- Holds an electric screwdriver by its barrel on a moving bracket. Hired-out machines get their drivers changed often, so one screw, reached from the front, should free it.
- Datum: the driver's axis and the bracket's top face. Left and right are as seen from behind.
- Barrel: 30 mm in diameter up to 22 mm above the bracket; the body widens above that. The driver is inserted from above.
- Bracket: two M4 threads, 17 mm to the left of the axis and 14 mm forward and rearward of it.
- An upright part stands 25 mm behind the axis.
- A spring and its rod move on the left; up to 34 mm above the bracket, their nearest point is 35 mm to the left of the axis.
- The driver turns screws with up to 1.47 N m. If the machine's lift stalls on an obstacle, the driver is pushed up with 640 N.
- Yearly number: 200.

The barrel must hold against twist and thrust together. At 15 mm radius 1.47 N m is 98 N, and with 640 N of thrust the friction needed is √(98² + 640²) = 647 N. With a coefficient of 0.15 on two sides, that takes 2.2 kN across the barrel.

A split block does this with one M4 screw. It is milled from 6061-T6, 46 x 53 x 18 mm, with a 30 mm bore. The 2 mm slit runs to the right and is cut last, so that the bore is still round when it is finished. The pinch screw lies 23 mm from the axis and the solid wall on the other side acts as the hinge, so about 1 kN of screw pull is enough. Its head is sunk in the front face.

The two fixing screws sit on the left, beside the hinge, so the jaws stay free to close. The block ends 2 mm short of the part behind.

The model, in build123d:

```python
"""Driver clamp. The driver's axis stands at x -51, y 20, and the bracket's top face lies at z 58; x points rearward, y to the right and z up."""

from build123d import *

BIT_AT = (-51, 20)
BRACKET_Z = (46, 58)
GRIP_D, CLAMP_H, CLAMP_HALF, CLAMP_NEAR, CLAMP_FAR, PINCH_Y, SLIT = 30, 18, 23, -3, 50, 43, 2
CLAMP_SCREWS = [(BIT_AT[0] + s * 14, 3) for s in (-1, 1)]
CLAMP_SINK, PINCH_SINK = 6, 12
PITCH = {3: 0.5, 4: 0.7, 5: 0.8, 6: 1, 8: 1.25}
CLEAR = {3: 3.4, 4: 4.5, 5: 5.5, 6: 6.6, 8: 9}
SINK = {3: 6.5, 4: 8, 5: 9.5, 6: 11}
DEEP = {3: 3.3, 4: 4.4, 5: 5.2}
X = Vector(1, 0, 0)
Z = Vector(0, 0, 1)
CUT = Mode.SUBTRACT
HANGING = (Align.CENTER, Align.CENTER, Align.MAX)


def seat(at, normal=Z, along=None):
    """The place at a point of a face, with z along the face's outward normal."""
    return Plane(origin=at, z_dir=normal, x_dir=along).location


def span(half, middle=0):
    return middle - half, middle + half


def slab(x, y, z, mode=Mode.ADD, r=0, about=Axis.Z):
    """A block between limits, with its edges along one axis rounded."""
    body = Solid.make_box(*(max(v) - min(v) for v in (x, y, z)), Plane((min(x), min(y), min(z))))
    add(body.fillet(r, body.edges().filter_by(about)) if r else body, mode=mode)


def drill(spots, normal, d, depth):
    with Locations(*[seat(p, normal) for p in spots]):
        Cylinder(d / 2, depth, align=HANGING, mode=CUT)


def tap(spots, normal, size, depth, through=False):
    """A tapped hole; a blind one has its core drilled two pitches further."""
    drill(spots, normal, size, depth)
    if not through:
        drill(spots, normal, size - PITCH[size], depth + 2 * PITCH[size])


def counterbore(spots, normal, size, thickness, depth=None):
    drill(spots, normal, CLEAR[size], thickness)
    drill(spots, normal, SINK[size], depth or DEEP[size])


def bore(spots, normal, d, depth, lead=0.5):
    """A seat with a lead-in."""
    drill(spots, normal, d, depth)
    with Locations(*[seat(p, normal) for p in spots]):
        Cone(d / 2 - 0.5, d / 2 + lead, lead + 0.5, align=HANGING, mode=CUT)


def level(spots, z):
    return [(x, y, z) for x, y, *_ in spots]


x, z = span(CLAMP_HALF, BIT_AT[0]), (BRACKET_Z[1], BRACKET_Z[1] + CLAMP_H)
with BuildPart() as part:
    slab(x, (CLAMP_NEAR, CLAMP_FAR), z, r=3)
    bore([(*BIT_AT, z[1])], Z, GRIP_D, CLAMP_H)
    counterbore(level(CLAMP_SCREWS, z[1]), Z, 4, CLAMP_H, CLAMP_SINK)
    tap([(x[1], PINCH_Y, sum(z) / 2)], X, 4, CLAMP_HALF, True)
    counterbore([(x[0], PINCH_Y, sum(z) / 2)], -X, 4, CLAMP_HALF, PINCH_SINK)
    slab(span(SLIT / 2, BIT_AT[0]), (BIT_AT[1], CLAMP_FAR), z, CUT)

result = part.part
```
